When a robotic mower runs into something, its front skirt takes the knock. It hangs from the top shell and surrounds the nose and flanks as far as the rear wheels. Datum: ground under the rear axle's middle, y aft, z up, mm.
- Shell edge above: z = 138, stepping down to 126 at the nose between x = 80 and 58. The skirt continues its surface, half width 184.
- Shell bosses for 4.2 mm screws: (±50, −383) at z = 126; (±104, −362), (±154, −276) and (±157, −170) at z = 138. Ribs on the shell bear downward behind the first pair as far as y = −367.
- Wheel arches: radius 118 about y = 3, z = 100.
- Two charging pins enter at the nose at z = 110, outer faces 54 apart, up to 10 off line.
- Casters sweep a 57 radius about (±98, −308).
- The shell floats on the chassis, up to 10 fore and aft. The chassis's snout, 40 wide, reaches forward to y = −378 between z = 86 and 136.
- Foot no lower than z = 35.
- Push of 120 N rearward at z = 52, middle of the nose.
- Rain, sun, stones; 20,000 pieces a year.

Repeated knocks call for a material that gives and springs back, so the skirt is injection moulded in PP with a 3 mm wall. Its foot lies at z = 40.

The 120 N push acts 74 mm below the seam and tries to fold the nose under. Each tab beside the window therefore runs back to a heel at y = −367, where the shell's ribs hold it down. From heel to screw is 16 mm, so each of the two screws pulls with 120 × 74 / 2 / 16 = 280 N. Two webs under each tab carry the load up from the foot. They thin from 2.8 to 1.2 mm on the way down, which lets them leave the mould.

The window is 84 mm wide and 45 mm high, with a thicker wall and two shelves round it to make up for the hole. The shelves reach back to y = −389 at most, which leaves 1 mm to the snout when a knock drives the shell back by 10. At pin height it leaves about 12 mm beside each pin. Slides form the window and both arches. The other six tabs are plain, 4 mm thick.

CAD program (FreeCAD, mm):

```python
"""Bumper skirt."""

import math
import FreeCAD as App
import Part
from FreeCAD import Vector

WALL = 3
BIG_CLEAR = 4.7
SHELL_ROWS = [
    # belt x y z, edge x y z
    ((0, -396, 141), (0, -398, 130)),
    ((38, -394, 141), (38, -396, 130)),
    ((69, -389, 142), (70, -392, 130)),
    ((91, -381, 142), (93, -386, 130)),
    ((121, -365, 143), (123, -371, 130)),
    ((151, -327, 143), (154, -332, 130)),
    ((168, -280, 144), (170, -282, 130)),
    ((170, -244, 149), (174, -245, 130)),
    ((163, -211, 163), (176, -212, 130)),
    ((157, -177, 176), (177, -179, 129)),
    ((157, -136, 183), (179, -145, 127)),
    ((161, -104, 188), (184, -118, 133)),
]
FRONT_SEAM, NOSE_SEAM, NOSE_STEP = 138, 126, (58, 80)
ARCH_Y, ARCH_R, ARCH_X = 3, 118, 168
BUMPER_ROWS = [
    ((0, -400, 112), (0, -403), 4), ((38, -398, 112), (39, -401), 4), ((71, -393, 112), (72, -396), 4),
    ((94, -387, 111), (96, -390), 4), ((125, -372, 110), (129, -375), 5), ((158, -333, 109), (164, -336), 5),
    ((179, -282, 108), (185, -283), 5), ((183, -248, 111), (189, -248), 5), ((184, -214, 120), (191, -214), 5),
    ((185, -179, 119), (192, -179), 5), ((186, -143, 120), (193, -143), 1), ((186, -116, 127), (193, -114), 1),
    ((186, -95, 130), (193, -86), 1),
]
BUMPER_END = (184, -97)
RIB_ROOT_Z, RIB_NOSE_Z, BUMPER_FOOT = 59, 52, 40
NOSE_WINDOW = [(36, 78), (42, 100), (35, 123)]
BUMPER_TABS = [(50, -383, NOSE_SEAM, -90), (104, -362, FRONT_SEAM, -62), (154, -276, FRONT_SEAM, -12), (157, -170, FRONT_SEAM, 0)]
TAB_W, TAB_T, NOSE_HEEL, NOSE_SHELF = 16, 4, -367, -389
WHEEL_D = 200
AXLE_Z = WHEEL_D / 2
UP = Vector(0, 0, 1)


def tan(degrees):
    return math.tan(math.radians(degrees))


def paired(places):
    """Each place on the left and on the right; a direction at its end is mirrored too."""
    return [p if side > 0 else (-p[0], *p[1:-1], 180 - p[-1]) for p in places for side in (1, -1)]


def mirrored(half):
    return [*half, *((-x, y) for x, y in reversed(half))]


def polygon(points):
    return Part.makePolygon([*points, points[0]])


def tapered(outline0, z0, outline1, z1):
    wires = [polygon([Vector(x, y, z) for x, y in outline]) for outline, z in ((outline0, z0), (outline1, z1))]
    return Part.makeLoft(wires, True, True)


def across(outline, y0, y1):
    """An (x, z) outline run along y."""
    return Part.Face(polygon([Vector(x, y0, z) for x, z in outline])).extrude(Vector(0, y1 - y0, 0))


def flip(p):
    return Vector(-p.x, p.y, p.z)


def heading(line, k):
    """The way a half line runs at its k-th point; it crosses the middle plane squarely."""
    if k == len(line) - 1:
        return line[k] - line[k - 1]
    return (line[k + 1] - (line[k - 1] if k else flip(line[1]))) * 0.5


def spline(points, start, end):
    """The cubic spline that passes the points at 0, 1, 2 and so on, with the given derivatives at its ends."""
    last = len(points) - 1
    ways = [start, *(heading(points, k) for k in range(1, last)), end]
    for _ in range(40):
        for k in range(1, last):
            ways[k] = ((points[k + 1] - points[k - 1]) * 3 - ways[k - 1] - ways[k + 1]) * 0.25
    poles = [points[0], points[0] + start * (1 / 3)]
    poles += [points[k] * 2 - points[k + 1] + (ways[k] * 2 + ways[k + 1]) * (1 / 3) for k in range(1, last)]
    poles += [points[last] - end * (1 / 3), points[last]]
    curve = Part.BSplineCurve()
    curve.buildFromPolesMultsKnots(poles, [4] + [1] * (last - 1) + [4], [float(k) for k in range(last + 1)], False, 3)
    return curve.toShape()


def hoop(line):
    """The closed wire through a half line and its mirror image."""
    right, left = [spline(points, heading(points, 0), heading(points, len(points) - 1)) for points in (line, [flip(p) for p in line])]
    return Part.Wire([right, Part.makeLine(line[-1], flip(line[-1])), left])


def inward(lines, depth):
    """The lines of a skin moved in by depth, mitred at the creases between its bands; the first and last keep their height."""
    out = []
    last = len(lines) - 1
    for i, line in enumerate(lines):
        out.append([])
        for k, p in enumerate(line):
            falls = [lines[a + 1][k] - lines[a][k] for a in (max(i - 1, 0), min(i, last - 1))]
            m, n = [fall.cross(heading(line, k)).normalize() for fall in falls]
            if i in (0, last):
                move = Vector(m.x, m.y, 0) * (1 / (1 - m.z ** 2))
            else:
                move = (m + n) * (1 / (1 + m.dot(n)))
            out[-1].append(p - Vector(move.x if p.x > 1e-6 else 0, move.y, move.z) * depth)
    return out


def skirt_body(lines, depth):
    """All that lies inside a skirt; its inner faces run past the open top, bottom and ends."""
    if depth:
        lines = inward(lines, depth)
        lines = [[*line[:-1], line[-1] + Vector(0, depth, 0)] for line in lines]
        lines[0], lines[-1] = [p + UP * (depth / 10) for p in lines[0]], [p - UP * (depth / 10) for p in lines[-1]]
    return Part.makeLoft([hoop(line) for line in lines], True, True)


def bumper_body(depth=0.0):
    z = FRONT_SEAM + 1
    top = []
    for row in SHELL_ROWS:
        b, e = Vector(*row[0]), Vector(*row[1])
        p = e + (b - e) * ((FRONT_SEAM - e.z) / (b.z - e.z))
        top.append(Vector(p.x, p.y, z))
    top.append(Vector(*BUMPER_END, z))
    foot = [Vector(*row[1], RIB_ROOT_Z) for row in BUMPER_ROWS]

    def proud(z, more):
        return [Vector(p.x, p.y, z) - UP.cross(heading(foot, k)).normalize() * (BUMPER_ROWS[k][2] + more) for k, p in enumerate(foot)]

    return skirt_body([top, [Vector(*row[0]) for row in BUMPER_ROWS], foot, proud(RIB_NOSE_Z, 0), proud(BUMPER_FOOT - 2, 0.4)], depth)


def arches():
    return [Part.makeCylinder(ARCH_R, 100, Vector(side * ARCH_X, ARCH_Y, AXLE_Z), Vector(side, 0, 0)) for side in (1, -1)]


def under_seam():
    """All that lies between the bumper's foot and the stepped seam at the nose."""
    outline = [(NOSE_STEP[0], NOSE_SEAM), (NOSE_STEP[1], FRONT_SEAM), (280, FRONT_SEAM), (280, BUMPER_FOOT)]
    return across(mirrored(outline), -20, -500)


def window_outline(y):
    """The window's outline at y, with round corners that are 4 in radius at the bumper's face."""
    face_y, radius = BUMPER_ROWS[0][1][1], 4
    corners = [Vector(x, y, z) for x, z in mirrored(NOSE_WINDOW)]
    count = len(corners)
    normals = [Vector(0, 1, 0).cross(corners[(i + 1) % count] - corners[i]).normalize() for i in range(count)]
    centres = []
    for i, corner in enumerate(corners):
        m, n = normals[i - 1], normals[i]
        centres.append(corner - (m + n) * (radius / (1 + m.dot(n))))
    r = radius + (face_y - y) * tan(0.6)
    edges = []
    for i in range(count):
        j = (i + 1) % count
        m, n = normals[i], normals[j]
        end = centres[j] + m * r
        edges.append(Part.makeLine(centres[i] + m * r, end))
        edges.append(Part.Arc(end, centres[j] + (m + n).normalize() * r, centres[j] + n * r).toShape())
    return Part.Wire(edges)


def nose_window():
    """It narrows inward, through the wall and over the shelves behind it."""
    lead = 47
    return Part.makeLoft([window_outline(BUMPER_ROWS[0][1][1] - lead), window_outline(NOSE_SHELF + 1)], True, True)


def tabs(places, inside):
    """Screw tabs that stand in from a skirt's wall, just under the seam."""
    solids = []
    for x, y, z, way in paired(places):
        plate = Part.makeBox(44, TAB_W, TAB_T, Vector(14 - 44 / 2, -TAB_W / 2, z - TAB_T))
        plate = plate.makeFillet(TAB_W / 2 - 0.1, [e for e in plate.Edges if e.BoundBox.ZLength > TAB_T / 2])
        plate = plate.rotated(Vector(0, 0, 0), UP, way).translated(Vector(x, y, 0))
        solids += plate.common(inside).Solids
    return solids


def nose_braces(inside):
    """Beside the window each tab runs back to a heel and stands on two webs, which take a knock on the bumper's foot; between them the wall is thicker and has two shelves."""
    x, under, (half, sill) = BUMPER_TABS[0][0], NOSE_SEAM - TAB_T, NOSE_WINDOW[0]

    def strip(x, t, rear):
        return [(x - t / 2, -420), (x + t / 2, -420), (x + t / 2, rear), (x - t / 2, rear)]

    ledge = mirrored([(10, NOSE_SHELF - 1), (half - 3, -397), (half - 3, -420)])
    braces = [tapered(strip(0, 2 * x, NOSE_SHELF), NOSE_SEAM, strip(0, 2 * x - 0.1, NOSE_SHELF - 0.1), under + 0.5), tapered(ledge, sill + 0.4, ledge, sill - WALL)]
    thick = strip(0, 2 * x - TAB_W + 3.6, -380)
    braces.append(tapered(thick, under + 1, thick, BUMPER_FOOT).cut(bumper_body(TAB_T)))
    for side in (1, -1):
        braces.append(tapered(strip(side * x, TAB_W - 0.2, NOSE_HEEL), NOSE_SEAM, strip(side * x, TAB_W - 0.3, NOSE_HEEL - 0.1), under))
        for off in (1.8 - TAB_W / 2, TAB_W / 2 - 1.8):
            braces.append(tapered(strip(side * x + off, 2.8, NOSE_HEEL - 0.5), under + 0.5, strip(side * x + off, 1.2, -390), BUMPER_FOOT + 2))
    return [solid for brace in braces for solid in brace.common(inside).Solids]


bumper = bumper_body().cut(bumper_body(WALL))
bumper = bumper.common(under_seam())
inside = bumper_body(WALL / 2)
bumper = bumper.fuse(tabs(BUMPER_TABS[1:], inside) + nose_braces(inside)).removeSplitter()
bumper = bumper.cut([*arches(), nose_window()])
bumper = bumper.cut([Part.makeCylinder(BIG_CLEAR / 2, TAB_T, Vector(x, y, z - TAB_T)) for x, y, z, _ in paired(BUMPER_TABS)])

result = bumper.removeSplitter()
Part.show(result)
```
